When the dust bin of a robot vacuum is shut, air must not leak round its door. This part seals that joint.

- The door has a groove in its inner face, 3.2 mm wide and 1 deep. Its outer outline is 189.4 × 45.8 mm, with 1.5 mm corners.
- The bin's wall ends, 2.5 mm thick, touch the door's face when it is shut. At the sides and bottom they cover only the outer 1.2 to 1.6 mm of the groove's width; along the top, the bin's edge covers all of it.
- Suction is below 1.4 kPa.
- Two small snap catches hold the door, so the seal may push back with only a few newtons.
- It stays on the door through daily opening, in dust.
- 200,000 a year.

The weak catches rule out a firm rubber seal, so this is a soft foam ring. It is die cut from sheet in one piece, without a joint that could leak, and bonded into the groove.

The ring is 189.2 × 45.6 mm outside and 3 mm wide, which drops into the groove with 0.1 mm to spare on each side. At 1.5 mm thick it stands 0.5 above the door's face and is squeezed by a third when the wall ends touch that face.

About 280 mm of the ring is pressed over a width of 1.3, and 187 mm along the top over the full 3, or 920 mm² in all. Foam that gives 5 kPa at this squeeze pushes back with about 5 N and still exceeds the suction more than threefold.

The part in build123d (millimetres):

```python
"""Door gasket."""

import math
from build123d import *

DRAFT = 0.55
FLOOR_Z = 10
BIN_HALF = 96
BIN_TOP = 58
DOOR_GASKET_T = 1.5


def rect(x0, x1, y0, y1, corner=0):
    with BuildSketch() as sketch:
        with Locations(((x0 + x1) / 2, (y0 + y1) / 2)):
            Rectangle(abs(x1 - x0), abs(y1 - y0))
        if corner:
            fillet(sketch.vertices(), corner)
    return sketch.sketch


def prism(sketch, start, end, taper=DRAFT, plane=Plane.XY):
    """The sketch extruded from one height to another, narrowing by the taper as it goes."""
    way = (0, 0, math.copysign(1, end - start))
    solids = []
    for face in sketch.faces():
        solid = Solid.extrude(face, (0, 0, end - start))
        sides = [side for side in solid.faces() if abs(side.normal_at().Z) < 0.5]
        solids.append(solid.draft(sides, Plane((0, 0, 0), z_dir=way), taper) if taper else solid)
    return Part([plane.offset(start) * solid for solid in solids])


def pad(sketch, start, end, mode=Mode.ADD, taper=DRAFT, plane=Plane.XY):
    add(prism(sketch, start, end, taper, plane), mode=mode)


def sheet_piece(outline, thickness):
    with BuildPart() as piece:
        pad(outline, 0, thickness, taper=0)
    return piece.part


def door_seal(more):
    """The gasket lies against the ends of the bin's walls and floor, and the edge of its top."""
    half, low, high = BIN_HALF - 1.4, FLOOR_Z + 1.2, BIN_TOP - 1.2
    return [(-half - out, half + out, low - out, high + out, 1.5) for out in (more, -3 - more)]


outer, inner = door_seal(0)

result = sheet_piece(rect(*outer) - rect(*inner), DOOR_GASKET_T)
```
